Design the rotor that works the latch in a wafer pod's door. Heights count from the door's underside, angles from the x axis with the latch shut. It turns 70 degrees anticlockwise, seen from above, to open, in a 40 mm hole of a 2 mm cover. Two 6 mm drive pins sit in it at radius 13.36 mm, at 4 and 184 degrees, their collars resting 4.4 mm up; together they bring up to 1.7 N m. Two crowned followers at radius 26.8 mm, at 0 and 180 degrees, must rise from 4.2 to 8.6 mm over the last 40 degrees or so of closing. Each then presses down with 24 N, or 30 N in a jerk, which must not turn the rotor back. The followers stand out 1.8 mm, with a crown radius of 12 mm, under two 3 mm plates. These lie flat over the rotor, 6 mm up, when open; closing tilts their inner ends up by 4.5 degrees, about lines 83 mm from the rotor's axis and 7.5 mm up. Anticlockwise of each follower the plate is cut away, so that the cam that lifts it can stand higher than 6 mm there when open. The cover has 4 mm stop posts at radius 31 mm, at 45 and 225 degrees, and 3 mm round-nosed posts centred at radius 32.9 mm, at 115, 176, 295 and 356 degrees, for holding both end positions. No grease; 30,000 openings.

Dry sliding, a spring action and a cam in one piece point to acetal, injection moulded.

The journal is 39.6 mm across, for 0.2 mm of play all round, and a ring out to 50 mm takes the thrust on the cover. The disc above it is 62 mm across. Two ramps 4 mm wide climb steeply at first and end level, so the rise slows as the load grows and the final load doesn't turn the hub back.

Notches in the rim meet the stop posts 1 degree beyond each end of the turn, so the drive reaches its own end first.

Two arms, 21 mm long and 2.8 mm thick, click over the round-nosed posts. A 0.9 mm lift strains them by 1.5 x 2.8 x 0.9 / 21² = 0.9%, and they rest unbent at both ends. On opening they run tip first, so each nose has a 45 degree lead-in.

The pin holes are 5.9 mm, a 0.1 mm press, in 10 mm bosses.

The model, in CadQuery:

```python
"""Cam hub."""

from math import cos, degrees, radians, sin, tan
import cadquery as cq

DRAFT = 1
EDGE_R = 0.8
PLAY, RUN = 0.2, 0.3  # clearances
DOOR_Z = 0.8  # the latch draws the door up by this
COVER_T = 2
DRIVE_PCD = 26.72
LOCKED, LATCH_TURN = 4, 70  # SEMI E19.4: the pins stand 86 and 16 degrees from y
OVERTRAVEL = 1
CRANK_R = DRIVE_PCD / 2
CRANK_D = 6
COLLAR_Z = 4.4
HUB_R, HUB_T, JOURNAL_D, THRUST_R, STOP_D, STOP_ANGLE = 31, 2, 40, 25, 4, 45
TRACK_R, TRACK_W, RAMP_TURN, RAMP_STEP = 26.5, 4, 42, 7
FOLLOWER_X = 26.8
FOLLOWER_H = 1.8
FOLLOWER_R = 12
TIGHT = 0.1
DETENT_L = 21
DETENT_T = 2.8
DETENT_H = 3.2
DETENT_Y = 29
DETENT_D = 3
DETENT_TIP, DETENT_LEAD = 3.5, 45  # the nose's lead-in: its length, and its angle to the arm
DETENT_NOSE = (-DETENT_L / 2, DETENT_Y)
LEAD_NORMAL = (-sin(radians(DETENT_LEAD)), cos(radians(DETENT_LEAD)))
PLATE_T = 3
PLATE_Z = 6
FULCRUM_X = 83
ROCK = 4.5
FULCRUM = (FULCRUM_X, 0, DOOR_Z + PLATE_Z + PLATE_T / 2)
ROCKED = (
    cq.Location(FULCRUM)
    * cq.Location((0, 0, 0), (0, 1, 0), ROCK)
    * cq.Location((-FULCRUM_X, 0, -PLATE_T / 2))
)  # the right plate, latched


def level(z):
    return cq.Workplane("XY", origin=(0, 0, z))


def polar(radius, angle):
    return radius * cos(radians(angle)), radius * sin(radians(angle))


def half_turn(body):
    return body.rotate((0, 0, 0), (0, 0, 1), 180)


top, rim_z = COVER_T + HUB_T, COVER_T + RUN
crown = (ROCKED * cq.Location((FOLLOWER_X, 0, FOLLOWER_R - FOLLOWER_H))).toTuple()[0]
rise = crown[2] - FOLLOWER_R - DOOR_Z - top

r = JOURNAL_D / 2 - PLAY
hub = (
    cq.Workplane("XZ")
    .polyline([
        (0, PLAY), (r, PLAY), (r, COVER_T), (THRUST_R, COVER_T), (THRUST_R, rim_z), (HUB_R, rim_z), (HUB_R, top),
        (r - HUB_T, top), (r - HUB_T, PLAY + HUB_T), (0, PLAY + HUB_T),
    ])
    .close()
    .revolve(360, (0, 0, 0), (0, 1, 0))
)

# Two ramps, which flatten as the followers' load grows
sections = []
for angle in range(-RAMP_TURN - RAMP_STEP, 2 * RAMP_STEP, RAMP_STEP):
    base = rim_z + PLAY
    height = top - base + rise * cos(radians(90 * angle / RAMP_TURN))
    half = TRACK_W / 2
    half_top = half - height * tan(radians(DRAFT))
    section = cq.Wire.makePolygon(
        [
            cq.Vector(TRACK_R - half, 0, base),
            cq.Vector(TRACK_R + half, 0, base),
            cq.Vector(TRACK_R + half_top, 0, base + height),
            cq.Vector(TRACK_R - half_top, 0, base + height),
        ],
        close=True,
    )
    sections.append(section.rotate(cq.Vector(0, 0, 0), cq.Vector(0, 0, 1), angle))
ramp = cq.Workplane(obj=cq.Solid.makeLoft(sections))
hub = hub.union(ramp).union(half_turn(ramp))

# Notches whose ends meet the stops on the cover, and room for the detent arms
spare = OVERTRAVEL - degrees(RUN / HUB_R)
start, end = STOP_ANGLE - LATCH_TURN - spare, STOP_ANGLE + spare
middle = (start + end) / 2
inner, outer = HUB_R - STOP_D / 2 - RUN, HUB_R + STOP_D / 2 + RUN
notch = (
    cq.Workplane("XY")
    .moveTo(*polar(inner, start))
    .threePointArc(polar(inner, middle), polar(inner, end))
    .tangentArcPoint(polar(outer, end), relative=False)
    .threePointArc(polar(outer, middle), polar(outer, start))
    .tangentArcPoint(polar(inner, start), relative=False)
    .close()
    .extrude(top)
)
room = (
    cq.Workplane("XY")
    .box(2 * HUB_R, HUB_R, top, centered=False)
    .edges("|Z")
    .fillet(EDGE_R)
    .translate((DETENT_L / 2 - 2 * HUB_R, DETENT_Y - DETENT_T - HUB_T, 0))
)
for tool in (notch, room):
    hub = hub.cut(tool).cut(half_turn(tool))

# Two spring arms, whose noses click over the cover's posts at each end of the turn and then rest unbent
nose = cq.Workplane("XY", origin=(*DETENT_NOSE, rim_z))
arm = (
    nose.moveTo(0, -DETENT_T)
    .rect(DETENT_L + DETENT_D, DETENT_T, centered=False)
    .extrude(DETENT_H)
    .union(
        nose.moveTo(DETENT_L, -3 * DETENT_T)
        .rect(2 * DETENT_T, 3 * DETENT_T, centered=False)
        .extrude(DETENT_H)
    )
    .intersect(level(rim_z).circle(HUB_R - PLAY).extrude(DETENT_H))
    .union(
        nose.moveTo(0, DETENT_D / 4 - DETENT_T / 2)
        .slot2D(DETENT_T + DETENT_D / 2, DETENT_D, 90)
        .extrude(DETENT_H)
    )
)
# The arms run tip first as the latch opens; a flat lead-in lifts them over the posts
x, y = (n * DETENT_D / 2 for n in LEAD_NORMAL)
arm = arm.union(
    nose.polyline([(x, y), (-DETENT_TIP, y - (DETENT_TIP + x) * tan(radians(DETENT_LEAD))), (0, -DETENT_T)])
    .close()
    .extrude(DETENT_H)
)
hub = hub.union(arm).union(half_turn(arm))

# Bosses for the crank pins
bosses = (
    level(PLAY + HUB_T)
    .polarArray(CRANK_R, LOCKED, 360, 2)
    .circle(CRANK_D / 2 + HUB_T)
    .extrude(COLLAR_Z - PLAY - HUB_T, taper=DRAFT)
)
hub = (
    hub.union(bosses)
    .copyWorkplane(level(COLLAR_Z))
    .polarArray(CRANK_R, LOCKED, 360, 2)
    .hole(CRANK_D - TIGHT)
)

result = hub
```
